This panel closes the rear of a floor-standing toy rack, keeps it from racking and holds the rear edges of two shelves, each bringing up to 23 N. With heights taken from the floor and widths from the rack's middle, the 6 mm shelves lie centred at 53 and 333 mm, each with three 30 mm wide, 6 mm long rear tabs at 0 and 196 mm either way; the two 6 mm sides have their inner faces 294 mm out and their tops at 400 mm, with openings at the shelf heights that are 6.2 mm wide and grip a 30 mm high tab. Outside each opening a 4 mm thick spring key, lying flat on the side and pushed in from behind, must lock the panel to the side: its legs measure 18 mm over both, want 0.1 mm of squeeze, and catch behind 6 mm of material. The rack should touch the floor only at its sides, and 500 panels are needed a year.

Keys and openings both call for 6 mm, so the panel is 6 mm plywood, laser-cut in one pass of through-cuts.

It fills the 588 mm between the sides, which is what stops racking. It runs from 30 mm above the floor to 400 mm, so only the sides stand on the ground. Six slots of 30.2 x 6.2 mm take the shelves' tabs with 0.2 mm of play.

Two tabs at each end, 30 mm high, pass through the sides and stand 10 mm proud, with 6 mm corner radii that help them enter. Each has an eye 17.9 mm high, 0.1 mm less than the key's legs. The eye is 6 mm wide and starts 1.9 mm inside the side's outer face. The key therefore touches the side and the 5.9 mm bar at the tab's end, never the eye's inner wall, and a pull on the side goes straight into that bar. The key has 0.1 mm of room there, so its legs can still spring.

CAD program (FreeCAD, mm):

```python
"""Back. X runs across from the middle, Y up from the floor."""

import FreeCAD as App
import Part
from FreeCAD import Vector

PLY, KEY_PLY = 6, 4
PLY_BAND = 0.1  # a batch is sorted to this much either way
PLAY = 0.2  # in slots and under the keys' barbs
GRIP = 0.1  # interference of the keys' legs in their eyes
WIDTH = 600
HEIGHT = 400
TAB = 30  # width of the tabs of shelves and back
INSIDE = WIDTH - 2 * PLY
BACK_BOTTOM = 30
LOWER_Z, SHELF_PITCH = 53, 280
UPPER_Z = LOWER_Z + SHELF_PITCH
SHELF_ZS = (LOWER_Z, UPPER_Z)
STALLS = 3
STALL_PITCH = INSIDE / STALLS
NECK = 18  # over both legs
TAB_OUT, TAB_ROUND = 10, 6
EYE = 6
EYE_X = WIDTH / 2 + KEY_PLY + PLY_BAND - EYE / 2  # the key just slides in, and its legs stay free to spring


def plate(length, width, x, y):
    """A piece of ply with its middle at x, y."""
    return Part.makeBox(length, width, PLY, Vector(x - length / 2, y - width / 2, -PLY / 2))


def eyed_tabs(places):
    """Tabs that reach through both sides at each place, with an eye for a key at each end."""
    tabs = []
    for place in places:
        tab = plate(WIDTH + 2 * TAB_OUT, TAB, 0, place)
        corners = [edge for edge in tab.Edges if edge.BoundBox.ZLength > PLY / 2]
        eyes = [plate(EYE, NECK - GRIP, x, place) for x in (-EYE_X, EYE_X)]
        tabs.append(tab.makeFillet(TAB_ROUND, corners).cut(eyes))
    return tabs


slots = [
    plate(TAB + PLAY, PLY + PLAY, (i - (STALLS - 1) / 2) * STALL_PITCH, z)
    for z in SHELF_ZS
    for i in range(STALLS)
]

back = plate(INSIDE, HEIGHT - BACK_BOTTOM, 0, (HEIGHT + BACK_BOTTOM) / 2)
back = back.multiFuse(eyed_tabs(SHELF_ZS))  # level with the shelves
back = back.cut(slots).removeSplitter()

result = back
Part.show(result)
```
